A small motor hangs beneath this plate and drives a shaker through an elastic round belt. The plate must let the fitter set the belt's tension. All sizes are from the motor's axis and mounting face, with y along the belt.

- Motor: 42 mm square, 0.3 kg, 0.0625 N·m. Centring boss 22 mm across and 2 mm high. Four M3 threads at (±15.5, ±15.5), 4.5 mm deep, for screws 6 mm long.
- Two fixed posts at (0, ±39), level with the mounting face, have M4 threads 11 mm deep, for screws 12 mm long with 8 mm heads.
- Tension travel: 3 mm each way in y.
- The motor's pulley starts 4.5 mm above the face.
- Turning weights pass 27 mm from the axis on both sides.
- One per shaker, 3,000 a year.

A flat plate does the whole job, so it is cut by laser from 3 mm DC01 steel and zinc plated, without a bend. The thickness fits the gaps: it leaves 1.5 mm under the pulley, takes in the 2 mm centring boss, and lets the 6 mm motor screws enter their threads by 3 mm.

The plate is 48 mm wide, wider than the motor, and keeps 3 mm from the turning weights. Its length of 100 mm leaves 5.75 mm of steel beyond each slot.

The two slots are 4.5 mm wide with 6 mm between end centres, along the belt. With both screws loose, motor and pulley slide together by 3 mm each way and stay square to the belt. The centre hole is 22.4 mm, so the boss locates the motor, and its four screws pass through 3.4 mm holes.

CAD program (FreeCAD, mm):

```python
"""Motor plate."""

import FreeCAD as App
import Part
from FreeCAD import Vector

M3_CLEAR, M4_CLEAR = 3.4, 4.5


def pair(x, y):
    return [(-x, y), (x, y)]


def four(x, y):
    return pair(x, -y) + pair(x, y)


MOTOR_PILOT = 22
MOTOR_SCREWS = four(15.5, 15.5)
POST_Y = 39
MOTOR_PLATE = (48, 100)
MOTOR_PLATE_T = 3
MOTOR_SLIDE = 6


def slot(y):
    r, h = M4_CLEAR / 2, MOTOR_SLIDE / 2
    a, b = Vector(r, y + h, 0), Vector(-r, y + h, 0)
    c, d = Vector(-r, y - h, 0), Vector(r, y - h, 0)
    outline = Part.Wire([
        Part.Arc(a, Vector(0, y + h + r, 0), b).toShape(),
        Part.LineSegment(b, c).toShape(),
        Part.Arc(c, Vector(0, y - h - r, 0), d).toShape(),
        Part.LineSegment(d, a).toShape(),
    ])
    return Part.Face(outline).extrude(Vector(0, 0, MOTOR_PLATE_T))


width, length = MOTOR_PLATE
plate = Part.makeBox(width, length, MOTOR_PLATE_T, Vector(-width / 2, -length / 2, 0))
corners = [e for e in plate.Edges if abs(e.Length - MOTOR_PLATE_T) < 1e-6]
plate = plate.makeFillet(8, corners)

holes = [Part.makeCylinder(MOTOR_PILOT / 2 + 0.2, MOTOR_PLATE_T)]
for x, y in MOTOR_SCREWS:
    holes.append(Part.makeCylinder(M3_CLEAR / 2, MOTOR_PLATE_T, Vector(x, y, 0)))
holes += [slot(-POST_Y), slot(POST_Y)]  # slots to tension the belt
plate = plate.cut(holes)

result = plate
Part.show(result)
```
